Two of these hang a cable duct in a rack's keyholes: the duct is pushed in, then lowered. With 4,000 ducts a year, 8,000 are needed.

Measured from the seat on the duct's flat back:

- The back is 1 mm steel with a 4.5 mm hole. An M4 × 12 pan-head screw (head 8 mm across, 3.1 mm high) comes through the part into a 5 mm high nut behind the back. The nut's thread must be filled, and the screw head must not stand proud.
- The keyhole has a 19 mm entry and a 12.5 mm slot, in a panel up to 1.7 mm thick with paint. The panel's near face may lie up to 12 mm from the seat.
- One part may have to carry the full 91 N across its axis, and 11 N of pull along it, both with a factor of 1.5.
- Indoors, 10 to 50 °C.

A keyhole fixing is a flange, a neck and a head. At 8,000 a year I mould all three as one piece in PA6, with two slides in the tool for the neck's groove.

- **Head:** 18 mm across, to pass the 19 mm entry and still overlap the slot by 2.75 mm a side.
- **Neck:** 12 mm across and 2 mm long, leaving 0.5 mm of play in the slot and 0.3 mm on the thickest panel.
- **Flange:** 25 mm across and 3.5 mm thick, wider than the entry and with a broad seat on the thin back.
- **Recess:** 9 mm across and 4.5 mm deep, which sinks the screw head by 1.4 mm. The screw passes 4.5 mm of plastic, 1 mm of steel and the 5 mm nut, and ends 1.5 mm beyond it.

The recess runs into the neck and leaves a ring of about 52 mm². At 137 N that is 2.6 MPa in shear, low for PA6. Tapers of 0.1 mm help the part release.

The part in FreeCAD (millimetres):

```python
"""Button. Origin: the middle of the face that seats on the channel; the head points to +z."""

import FreeCAD as App
import Part
from FreeCAD import Vector

M4_CLEAR = 4.5
FLANGE_D, FLANGE_H = 25, 3.5
NECK_D, NECK_H, NECK_R = 12, 2, 0.2  # 0.3 of play on a 1.7 panel
HEAD_D, HEAD_H = 18, 3.5
RECESS_D, RECESS_H = 9, 4.5  # the screw ends two pitches past its nut
DRAFT, BUTTON_R = 0.1, 0.5  # taper of each rim and groove face; edge radius
BUTTON_H = FLANGE_H + NECK_H + HEAD_H

neck_top, floor = FLANGE_H + NECK_H, BUTTON_H - RECESS_H
profile = [
    (M4_CLEAR / 2 + DRAFT, 0), (FLANGE_D / 2 - DRAFT, 0), (FLANGE_D / 2, FLANGE_H - DRAFT),
    (NECK_D / 2, FLANGE_H), (NECK_D / 2, neck_top), (HEAD_D / 2, neck_top + DRAFT),
    (HEAD_D / 2 - DRAFT, BUTTON_H), (RECESS_D / 2, BUTTON_H), (RECESS_D / 2 - DRAFT, floor),
    (M4_CLEAR / 2, floor),
]
outline = Part.makePolygon([Vector(r, 0, z) for r, z in profile + profile[:1]])
button = Part.Face(outline).revolve(Vector(0, 0, 0), Vector(0, 0, 1), 360)

neck_edges = [
    e for e in button.Edges
    if isinstance(e.Curve, Part.Circle) and abs(e.Curve.Radius - NECK_D / 2) < DRAFT
]
button = button.makeFillet(NECK_R, neck_edges)

top_edges = [e for e in button.Edges if e.BoundBox.ZMin > BUTTON_H - DRAFT]
button = button.makeFillet(BUTTON_R, top_edges)

result = button
Part.show(result)
```
